Inside a vacuum cup, thin sheet needs a firm backing, and this part carries the soft pad that touches it. All heights are from the cup's shoulder, upward positive.

- **Metal insert above:** 25 mm barrel to -11 mm with a 0.8 mm chamfer, 16.2 mm spigot to -13.5 mm, then an 18 mm barb with a 15° ramp, ending at -16.5 mm.
- **Cup:** flat roof at -8 mm, 35.6 mm across. You enter through its waist, which under vacuum closes to about 38.5 mm round you.
- **Pad:** from -16.4 to -18.4 mm, 36 mm outside, 18.5 mm bore. Six 3 mm pegs, 1.5 mm tall, stand on a 28 mm circle, the first at 30°.

Air must get from the chamber round you to the bore even when the pad is shut against the sheet. Expect about 170 N of pressing force, an estimate, and drawing oil. Quantity: 20,000 yearly.

The carrier has to stretch over an 18 mm barb yet keep its air ways open at 170 N. Polyurethane rubber of 60 Shore A, hot cast, stands the oil and should do both; the air ways need a test under load.

A snap ring, 1.8 mm high with a 16.2 mm bore, closes round the spigot and catches the barb by 0.9 mm a side. It has 0.7 mm of axial play and a lead-in on top. Adhesive backs up the snap and must be wet during fitting, as it is also the lubricant. The barrel bore leaves 0.1 mm for it and flares to 26.8 mm at the mouth.

Pressing force goes into the roof and the barrel's end face.

Six 3 mm vents lead in over the collar, down beside the barrel and under the snap ring to the bore. Blind holes for the pegs sit between them.

The outside tapers from 36 to 35 mm, which leaves 1.25 mm a side in the drawn-in waist.

The model, in build123d:

```python
"""Support carrier."""

from math import radians, tan
from build123d import *

SHOULDER_H = 41
STROKE = 22.6
LIP_Z = -SHOULDER_H
DRAFT = 1
ROOF_H = 33  # underside of the neck
INSERT_D = 25
BARREL_L, LEAD_IN = 11, 0.8
SPIGOT_D, SPIGOT_L = 16.2, 2.5
BARB_Z = -BARREL_L - SPIGOT_L
SUPPORT_D, SUPPORT_BORE_D = 36, 18.5  # clears the waist, which vacuum and load draw in to about 38.5
COLLAR_D, COLLAR_MOUTH_D = 35, 26.8  # the collar bears on the roof of the cup; its bore flares to lead the barrel in
BOND_LINE = 0.1  # least room for adhesive round the insert's barrel
LATCH_PLAY, RING_LEAD, RING_MOUTH_D = 0.7, 1, 17.2  # the snap ring's room over the barb, and its lead-in
VENT_COUNT, VENT_D, VENT_PCD, NOTCH_H = 6, 3, 27, 2.5
MOULD_R = 0.5
PEG_COUNT, PEG_D, PEG_H, PEG_PCD = 6, 3, 1.5, 28  # key the pad into the carrier
PAD_T = 2
PAD_Z = LIP_Z + STROKE  # the pad meets the sheet at the end of the stroke
CARRIER_Z = PAD_Z + PAD_T
SNAP_RING_Z = BARB_Z + LATCH_PLAY
ROOF_Z = LIP_Z + ROOF_H


def rounded_outline(corners):
    """A face through (point, corner radius) pairs."""
    with BuildSketch() as outline:
        Polygon(*[tuple(Vector(point))[:2] for point, _ in corners], align=None)
        for point, radius in corners:
            if radius:
                fillet(outline.vertices().sort_by_distance(Vector(point))[0], radius)
    return outline.sketch


def pegs():
    """Studs of the pad that key it into blind holes of the carrier, between the vents."""
    with BuildPart() as studs:
        with BuildSketch(Plane.XY.offset(CARRIER_Z)):
            with PolarLocations(PEG_PCD / 2, PEG_COUNT, 180 / VENT_COUNT):
                Circle(PEG_D / 2)
        extrude(amount=PEG_H, taper=DRAFT)
        fillet(studs.edges().group_by(Axis.Z)[-1], MOULD_R)
    return studs.part


def vents():
    """Air ways that stay open when the pad is pressed on the sheet: in over the collar, down beside the barrel, and under the snap ring to the bore."""
    run = (SUPPORT_D - VENT_PCD + VENT_D) / 2
    with BuildPart() as ways:
        with BuildSketch(Plane.XY.offset(ROOF_Z)):
            with PolarLocations((VENT_PCD + run) / 2, VENT_COUNT):
                SlotCenterToCenter(run, VENT_D)
        extrude(amount=-NOTCH_H)
        with BuildSketch(Plane.XY.offset(SNAP_RING_Z)):
            with PolarLocations(VENT_PCD / 2, VENT_COUNT):
                Circle(VENT_D / 2)
        extrude(amount=ROOF_Z - NOTCH_H - SNAP_RING_Z)
        with BuildSketch(Plane.XY.offset(PAD_Z)):
            with PolarLocations((VENT_PCD - run) / 2, VENT_COUNT):
                SlotCenterToCenter(run, VENT_D)
        extrude(amount=SNAP_RING_Z - PAD_Z)
    return ways.part


bore_r = INSERT_D / 2 + BOND_LINE
with BuildPart() as carrier:
    # Collar round the insert's barrel, and the snap ring with room for the barb under it
    with BuildSketch(Plane.XZ):
        add(rounded_outline([
            ((SUPPORT_BORE_D / 2, CARRIER_Z), 0),
            ((SUPPORT_D / 2, CARRIER_Z), 0),
            ((COLLAR_D / 2, ROOF_Z), MOULD_R),
            ((COLLAR_MOUTH_D / 2, ROOF_Z), MOULD_R),
            ((bore_r, -BARREL_L + LEAD_IN), 0),
            ((bore_r - LEAD_IN, -BARREL_L), 0),
            ((RING_MOUTH_D / 2, -BARREL_L), MOULD_R),
            ((SPIGOT_D / 2, -BARREL_L - RING_LEAD), 0),
            ((SPIGOT_D / 2, SNAP_RING_Z), 0),
            ((SUPPORT_BORE_D / 2 - (SNAP_RING_Z - CARRIER_Z) * tan(radians(DRAFT)), SNAP_RING_Z), 0)]))
    revolve(axis=Axis.Z)
    add(pegs(), mode=Mode.SUBTRACT)
    add(vents(), mode=Mode.SUBTRACT)

result = carrier.part
```
